The lamp inside a toy's head has a micro slide switch that no finger can reach, so 50,000 extensions a year are needed. Heights are from the top of the switch's body. Its knob is 1.2 mm square, stands 1.65 mm high and travels 1.5 mm. The lamp case's ceiling is at 1.8 mm, with a slot 5.3 mm long over the knob. Across the travel there is room for 1.5 mm to each side of the knob's middle in the slot and below it, down to the switch, as circuit board and lid are cut back there; elsewhere under the ceiling there is room for 0.8 mm, between board and lid. Above it, the way up is a gap between head pieces, 3.1 mm ahead of mid-travel and 5.1 mm behind, and the trim around it ends at 12.6 mm. A rib beside the switch, level with its top and reaching from 4 to 10 mm ahead of mid-travel, can guide the part. It must not pull out.

The part drives the knob, so its foot has a socket 1.15 mm square and 1.7 mm deep that presses onto it. From there a stem of 3.6 x 2.8 mm goes up 15 mm and ends some 2.5 mm above the trim, with a rounded top for the finger. Over the full travel it needs 2.55 mm to each side of the middle, inside the 3.1 mm that the gap gives.

A push at the top of such a tall stem would tilt it and bend the knob. A foot 10.6 mm long and 1.6 mm high therefore runs between rib and ceiling, which are 1.8 mm apart. It reaches mostly forward, where the rib is. Being twice as long as the slot, it also keeps the part in.

It is injection moulded in ABS, parting at the foot, with the stem tapering upward so that it leaves the mould.

CAD program (build123d, mm):

```python
"""Light slider. Carries the switch's knob up between the head pieces, to where a finger reaches it; its foot runs between the rib and the case's ceiling.
z = 0 is the foot's underside, 0.1 mm above the top of the switch's body; x = 0 is the knob's middle, and ahead is -x."""

import math
from build123d import *

UP = (Align.CENTER, Align.CENTER, Align.MIN)
GRIP = 0.05  # interference of the socket on the knob
DRAFT = 0.7
LEAN = math.tan(math.radians(DRAFT))
LIGHT_KNOB = 1.2
LIGHT_STEM, LIGHT_GUIDE = (3.6, 2.8, 15), (10.6, 1.4, 1.6)


def tapered_box(long, wide, z0, z1, grow):
    """A block whose sides lean out by grow for each mm from z0 to z1."""
    with BuildPart() as part:
        for z in (z0, z1):
            with BuildSketch(Plane.XY.offset(z)):
                Rectangle(long + 2 * grow * abs(z - z0), wide + 2 * grow * abs(z - z0))
        loft(ruled=True)
    return part.part


long, wide, high = LIGHT_STEM
with BuildPart() as part:
    add(tapered_box(long, wide, 0, high, -LEAN))
    fillet(part.edges().group_by(Axis.Z)[-1], 0.8)
    with Locations((long / 2 + 0.8 - LIGHT_GUIDE[0] / 2, 0, 0)):
        Box(*LIGHT_GUIDE, align=UP)
    Box(LIGHT_KNOB - GRIP, LIGHT_KNOB - GRIP, 1.7, align=UP, mode=Mode.SUBTRACT)

result = part.part
```
